- Keeps a gearmotor's flat side clear of two nuts that stand out of its mounting plate.
- Datum: motor shaft axis; distances run forward, heights from the axis.
- Mounting plate: 3 mm sheet, from 37.5 mm ahead to 11.5 behind, 24 mm high between two decks. It has a 4.4 mm hole for the gearbox's peg.
- Its M3 nuts are centred 27 and 7 mm ahead, 5.5 mm wide, 6.6 to 9 mm above the axis. Their corners stand up to 1.7 mm proud.
- Gearbox: 22.5 mm high, from 26.3 mm ahead to 11.3 behind. Two M3 screws at 20.5 mm, ±8.75 high, pass through everything. A peg 4 mm across and 2 mm long stands out 11 mm ahead.
- Load: the screws' clamp and 0.115 N m of motor torque.
- Indoors, dry. 2,000 pieces a year.

The gap must exceed the nuts' 1.7 mm. The peg sets no limit, since the plate has a hole for it too. A single layer of 3 mm plywood is enough, laser-cut from the same sheet as its neighbours.

The two nuts are cleared in different ways. The pad starts 23.9 mm ahead of the shaft, just short of the front nut, with 0.35 mm between them. At the rear nut an 8 mm wide notch opens to the top edge and reaches down to 4 mm above the axis.

The pad is 23.6 mm high. It backs the gearbox's full 22.5 mm and still has 0.2 mm of play to each deck, so it never holds them apart. A 4.4 mm hole takes the peg, and 3.2 mm holes pass the screws. A 9 × 14 mm window near the shaft takes out wood that the clamp does not need.

The model, in FreeCAD:

```python
"""Motor pad. The motor shaft's axis is at x = 57.5, y = 0; forward is -x and up is +y."""

import FreeCAD as App
import Part
from FreeCAD import Vector

T = 3  # sanded laser plywood, bought to 2.85-3.05
CLEAR = 3.2
GAP = 0.2  # play between the pad and each deck
AXLE_X = 57.5
WALL_H = 24
MOTOR_PLATE_X = (20, 69)
MOTOR_SCREW_X = (30.5, 50.5)
MOTOR_WINDOW = ((56, 65), (-7, 7))
PAD_FRONT, PAD_NOTCH = 33.6, (8, 9)  # the pad keeps the gearbox off the T-slot nuts
MOTOR_HOLES = [(-20.5, -8.75), (-20.5, 8.75)]
MOTOR_PEG = -11


def panel(xs, ys, corner):
    box = Part.makeBox(xs[1] - xs[0], ys[1] - ys[0], T, Vector(xs[0], ys[0], 0))
    return box.makeFillet(corner, [e for e in box.Edges if e.BoundBox.ZLength > T / 2])


def holes(points, d):
    return [Part.makeCylinder(d / 2, T, Vector(x, y, 0)) for x, y in points]


def motor_holes():
    return (
        holes([(AXLE_X + x, y) for x, y in MOTOR_HOLES], CLEAR)
        + holes([(AXLE_X + MOTOR_PEG, 0)], 4.4)
        + [panel(*MOTOR_WINDOW, 3)]
    )


half = WALL_H / 2 - GAP
pad = panel((PAD_FRONT, MOTOR_PLATE_X[1]), (-half, half), 1)
notch = panel(
    (MOTOR_SCREW_X[1] - PAD_NOTCH[0] / 2, MOTOR_SCREW_X[1] + PAD_NOTCH[0] / 2),
    (WALL_H / 2 - PAD_NOTCH[1] + 1, WALL_H / 2 + 1),
    1,
)

result = pad.cut(motor_holes() + [notch])
Part.show(result)
```
